- Guides the sliding, turning shaft of a fine-feed grip on a height gauge's handwheel.
- Datum: the wheel's outer face, on the shaft's axis; plus is outward.
- Wheel: plastic, with a 9.0 mm bore from 0 to -7 mm.
- Shaft: 2.97 mm steel. It slides 3 mm outward, until the 11.4 mm pinion on its inner end must stop at -8 mm.
- Return spring: 4.2 mm across, on a 6 mm clip on the shaft. With the shaft in, it fills -6.5 to +1.5 mm and pushes outward on the guide.
- Grip: a cap with a 12.2 mm bore that turns and slides on the guide. Pushed in, its floor stops at +14 mm.
- Detent: a 2 mm ball at +10 mm, reaching 6.4 mm from the axis. Ball and spring (1.9 mm across) take 4.1 mm of depth.
- Load: up to 7.8 N sideways on the pinion.
- Oil film, fine chips; 3,000 a year.

One turned piece of brass C360 does four jobs: bearing, spring housing, detent holder and stop for both ends of the travel. Brass runs well on the steel shaft and machines cleanly.

The seat is knurled to 9.08 mm for pressing into the plastic wheel. It is 8 mm long, so it projects 1 mm past the wheel's bore, and the pinion stops on brass. Outside, a 12 mm post, 14 mm long, carries the grip and stops its floor.

The shaft runs in a 3 mm bore over 12.5 mm. Its 0.03 mm of play then lets the pinion shift about 0.04 mm to either side, little for teeth of module 0.6.

A 6.5 mm cavity, 9.5 mm deep, takes the return spring and clears the clip by 0.25 mm all round. It leaves 1.25 mm of wall in the seat.

The 2.1 mm cross hole for the ball ends 2.3 mm from the axis. That leaves 0.8 mm of brass, so the detent spring cannot touch the shaft.

CAD program (OpenSCAD, mm):

```openscad
// Grip guide. z = 0 is its inner end, at -8 mm from the brief's datum; z runs outward.

$fn = 96;

KNURL = 0.08;
EDGE = 0.2;
FINE_D = 3;
GUIDE_SEAT = 9;
GUIDE_D = 12;
CAVITY_D = 6.5;
CAVITY_L = 9.5;
SEAT_L = 8;
BODY_L = 14;
DETENT_Z = 18;
DETENT_HOLE = 2.1;
DETENT_FLOOR = 2.3;
eps = 0.01;

// A round step, its bottom and top outer edges chamfered.
module step(d, l, bottom = EDGE, top = EDGE) {
    r = d / 2;
    rotate_extrude()
        polygon(concat(
            [[0, 0]],
            bottom > 0 ? [[r - bottom, 0], [r, bottom]] : [[r, 0]],
            top > 0 ? [[r, l - top], [r - top, l]] : [[r, l]],
            [[0, l]]
        ));
}

difference() {
    union() {
        step(GUIDE_SEAT + KNURL, SEAT_L + eps, top = 0);
        translate([0, 0, SEAT_L])
            step(GUIDE_D, BODY_L);
    }

    // bore
    translate([0, 0, -eps])
        cylinder(d = FINE_D, h = SEAT_L + BODY_L + 2 * eps);

    // cavity
    translate([0, 0, -eps])
        cylinder(d = CAVITY_D, h = CAVITY_L + eps);

    // detent hole
    translate([DETENT_FLOOR, 0, DETENT_Z])
        rotate([0, 90, 0])
            cylinder(d = DETENT_HOLE, h = GUIDE_D);
}
```
